Twenty-five cables and hoses, 3.5 to 8 mm thick, leave a machine's control column through its back. Just below their exit is a door that must come off while they stay in place. Design the fixed panel round the lines.

x runs outward from the column's inner face, z up from the door's top edge.
- The lines pass as a bundle about 40 x 40, centred on x 66, z 80.
- M4 fixing points at x 19 and x 180, both at z 25, in the column's back face.
- An 80 mm square tube meets that face at x 140 to 220, z 60 to 140.
- A sheet floor crosses above, at z 140, from x 80 outward. From x 0 to 80 a tube lies above instead, its underside at z 160; the column's own lip covers its back only up to x 30.
- The column is 220 wide.
- Load: only the tug of the lines.
- Overspray outside; 40 a year.

The panel only closes a gap and guides the lines, so it is a flat piece of 2 mm DC01, laser-cut. It runs from x 2 to 192 and from z 1 to 138. That leaves 1 mm to the door and 2 mm under the sheet floor. But from x 30 to 80, between the column's lip and the floor's edge, a straight top edge would leave a hole 22 mm high, which lets overspray into the column. So from x 2 to 78 the panel rises to z 156, which clears the tube above by 4 mm and the floor's edge by 2 mm.

The upper outer corner is notched from x 135 and z 54, which clears the square tube by 5 mm at the side and 6 mm below.

The window is 66 x 60 with R10 corners. A rubber edge guard takes about 1 mm a side, and the 40 mm bundle still has 9 mm or more all round, so a plug can be threaded through later. This ring, the 5 mm slot beside the square tube and the slots of 2 to 4 mm along the top edge would let overspray in, so all are packed with closed-cell foam once the lines are in. Above the sheet floor the column is open too, 18 mm high from x 82 to 140. The panel can't reach past the floor, so a block of the same foam fills that opening. Both screws sit in the strip below the window, in 4.5 mm holes. The other corners are rounded R3.

CAD program (build123d, mm):

```python
"""Harness plate."""

from build123d import *

CLEAR = {3: 3.4, 4: 4.5, 5: 5.5, 6: 6.6, 8: 9, 10: 11}
SHEET = 2
OUTER = 1100
INNER = 880
TUBE = 80
FOOT_Z, FOOT_T = 54, 16
POST_Z = FOOT_Z + FOOT_T
TIE_Z = 470
TROUGH_TUBE_Z = 1100
WINDOW_R = 10
COLUMN_W = OUTER - INNER
BACK_W, BACK_Z = 192, (POST_Z + 6, TROUGH_TUBE_Z + TUBE / 2 - 2)
BACK_SCREW_X, BACK_SCREW_Z = (19, COLUMN_W - TUBE / 2), (100, 400, 560, 970, 1025)
DOOR_Z, DOOR_GAP = (517, 1000), 1  # the door below, in heights above the floor; its top edge, at 1000, is the brief's z = 0
BACK_CABLE_HOLE = (66, 1080, 66, 60)  # across, height, width, length
RAISED_EDGE = (78, 1156)  # up to this x the panel rises to this height, past the sheet floor's edge to the tube above
RIGHT = (1, 0, 0)
BACK = (0, 1, 0)
UP = (0, 0, 1)
DOWN = (0, 0, -1)
ADD, CUT = Mode.ADD, Mode.SUBTRACT
ON_BASE = (Align.CENTER, Align.CENTER, Align.MIN)


def at(origin=(0, 0, 0), z=UP, x=None):
    """A place: its origin, and where its z and x axes point."""
    return Plane(origin, x_dir=x or (BACK if abs(z[0]) > 0.99 else RIGHT), z_dir=z).location


def rod(d, length, points=((0, 0, 0),), way=UP, mode=ADD):
    with Locations(*(at(p, way) for p in points)):
        Cylinder(d / 2, length, align=ON_BASE, mode=mode)


def drill(d, depth, points, way=DOWN):
    rod(d, depth, points, way, CUT)


def window(width, length, radius, depth, place):
    """A cut-out with round corners, from the place along its z axis."""
    with BuildSketch(Plane(place)) as shape:
        RectangleRounded(width, length, radius)
    extrude(shape.sketch, depth, dir=Plane(place).z_dir, mode=CUT)


def on_panel(side, points):
    return [(side * x, y, SHEET) for x, y in points]


def back_screws(low, high):
    return [(x, z) for x in BACK_SCREW_X for z in BACK_SCREW_Z if low < z < high]


def back_panel(side, low, high):
    """A sheet of a column's back, notched for the side tubes; y is the height above the floor"""
    with BuildSketch() as shape:
        with Locations((side * (BACK_W + 2) / 2, (low + high) / 2)):
            Rectangle(BACK_W - 2, high - low)
        with Locations(*((side * (COLUMN_W - TUBE / 2), z) for z in (TIE_Z, TROUGH_TUBE_Z))):
            Rectangle(TUBE + 10, TUBE + 12, mode=CUT)
        with Locations((side * (RAISED_EDGE[0] + BACK_W / 2), BACK_Z[1] + TUBE / 2)):  # stays under the sheet floor
            Rectangle(BACK_W, TUBE, mode=CUT)
        fillet(shape.vertices(), 3)
    extrude(shape.sketch, SHEET, dir=UP)
    drill(CLEAR[4], SHEET, on_panel(side, back_screws(low, high)))


BACK_PANELS = {"Left back": BACK_Z, "Right back": (BACK_Z[0], DOOR_Z[0] - DOOR_GAP), "Board door": DOOR_Z, "Harness plate": (DOOR_Z[1] + DOOR_GAP, RAISED_EDGE[1])}

with BuildPart() as plate:
    back_panel(1, *BACK_PANELS["Harness plate"])
    window(*BACK_CABLE_HOLE[2:], WINDOW_R, SHEET, Pos(*BACK_CABLE_HOLE[:2]))

result = plate.part
```
